This cap keeps a 6 mm motor down on the circuit board of a toy quadcopter, four to a craft and 400,000 a year. With the datum where the motor's axis meets the board's top face, the can rises to 6.5 mm, with a 2.2 mm bearing nose 0.5 mm higher; a 3 mm propeller hub turns from 7.5 mm up and its blades pass at 8.6 mm. On two opposite sides a lug 2.6 mm wide comes up through the board to 2.2 mm, its inner face 3.6 mm from the axis, with a hook 1.6 mm wide that reaches in to 3.15 mm and whose underside starts 1.3 mm above the board and rises inward at 8 degrees; the cap must hold under these hooks when the propeller is pulled off with 10 N, and let out about 0.8 W of motor heat.

A propeller pulled off with 10 N tries to lift the motor out, so the cap is a sleeve with an inward lip over the can's shoulder, moulded in PA6. The lip is 0.8 mm thick, or 0.6 mm under the two notches in the crown above the hooks, and starts 0.2 mm above the can. Its 3.8 mm mouth clears the bearing nose and the turning hub, and the top at 7.5 mm stays about 1.1 mm below the blades.

Each hook enters an eye 2.0 mm wide. The sill slopes at the same 8 degrees and stands 0.05 mm too high, so the hooks pull the cap down on the board. A flat behind each lug lets it stand close.

The sleeve is 7.3 mm across with 0.6 mm walls, 0.5 mm at the flats, and four crush ribs steady the can. A 7.8 mm bead widens the foot on the board. Four windows, 2.8 mm wide, open the can to the propeller's draught.

The model, in OpenSCAD:

```openscad
// Pod cap. The windowed sleeve on top of the board, whose top face lies at z = -4; the lugs stand at +x and -x.

$fn = 96;
eps = 0.01;

POD_RIBS = [4, 0.6, 0.09, 0.1];
LEAD_IN = 0.3;
BOARD_TOP = -4.0;
MOTOR_D = 6;
MOTOR_TOP = 2.5;
MOTOR_PLAY = 0.2;
POD_D = 7.3;
POD_TOP = 3.5;
POD_MOUTH_D = 3.8;
POD_EDGE = 0.5;
BEAD_D = 7.8;
BEAD_H = 0.6;
LUG_R = 4.4;
LUG_T = 0.8;
LUG_TOP = -1.8;
HOOK_W = 1.6;
HOOK_Z = -2.7;
HOOK_SLOPE = 8;
EYE_PLAY = 0.2;
NIP = 0.05;
WINDOW_W = 2.8;
WINDOW_FROM = -1.0;
WINDOW_TO = MOTOR_TOP + MOTOR_PLAY;
CROWN_NOTCH = 0.2;
LEDGE_D = 5.2;

r = POD_D / 2;
flat = LUG_R - LUG_T - 0.05;

// The section of a push fit on a shaft of diameter d: the ribs crush, and the wall round them is strained by about 1 %.
module ribbed_bore(d, ribs) {
    count = ribs[0];
    radius = ribs[1];
    press = ribs[2];
    relief = ribs[3];
    difference() {
        circle((d + relief) / 2);
        for (i = [0 : count - 1])
            rotate(180 / count + i * 360 / count)
                translate([(d - press) / 2 + radius, 0])
                    circle(radius);
    }
}

// The lead-in of such a bore, which runs up from z.
module bore_mouth(d, z) {
    rotate_extrude()
        polygon([
            [0, z - eps],
            [d / 2 + 0.15, z - eps],
            [d / 2 + 0.15, z],
            [d / 2 - 0.15, z + 2 * LEAD_IN],
            [0, z + 2 * LEAD_IN]
        ]);
}

// The height of a hook's underside, which falls toward the lug: springing in, the hook draws the cap down on the board.
function hook_face(x) = HOOK_Z + (LUG_R - LUG_T - x) * tan(HOOK_SLOPE);

// The motor's seat in the cap, and the mouth in its lip.
module cap_room() {
    translate([0, 0, BOARD_TOP - eps])
        linear_extrude(MOTOR_TOP + MOTOR_PLAY - BOARD_TOP + eps)
            ribbed_bore(MOTOR_D, POD_RIBS);
    bore_mouth(MOTOR_D, BOARD_TOP);
    translate([0, 0, MOTOR_TOP])
        cylinder(d = POD_MOUTH_D, h = POD_TOP - MOTOR_TOP + eps);
}

module profile() {
    polygon(concat(
        [
            [0, BOARD_TOP],
            [BEAD_D / 2, BOARD_TOP],
            [BEAD_D / 2, BOARD_TOP + BEAD_H / 2],
            [r, BOARD_TOP + BEAD_H]
        ],
        [for (a = [0 : 360 / $fn : 90])
            [r - POD_EDGE + POD_EDGE * cos(a), POD_TOP - POD_EDGE + POD_EDGE * sin(a)]],
        [[0, POD_TOP]]
    ));
}

module cap() {
    difference() {
        rotate_extrude()
            profile();

        // a flat behind each lug
        for (side = [1, -1])
            translate([side * (flat + BEAD_H / 2), 0, (BOARD_TOP - eps + LUG_TOP) / 2])
                cube([BEAD_H, BEAD_D, LUG_TOP - BOARD_TOP + eps], center = true);

        cap_room();

        // four windows
        for (a = [0, 90])
            rotate(a)
                translate([0, 0, (WINDOW_FROM + WINDOW_TO) / 2])
                    cube([2 * POD_D, WINDOW_W, WINDOW_TO - WINDOW_FROM], center = true);

        // an eye for each hook, with a sill of the same slope
        for (side = [0, 1])
            mirror([side, 0, 0])
                rotate([90, 0, 0])
                    linear_extrude(HOOK_W + 2 * EYE_PLAY, center = true)
                        polygon([
                            [LEDGE_D / 2, hook_face(LEDGE_D / 2) + NIP],
                            [LUG_R, hook_face(LUG_R) + NIP],
                            [LUG_R, LUG_TOP],
                            [LEDGE_D / 2, LUG_TOP]
                        ]);

        // a notch in the crown above it
        translate([0, 0, POD_TOP])
            cube([2 * POD_D, WINDOW_W, 2 * CROWN_NOTCH], center = true);
    }
}

cap();
```
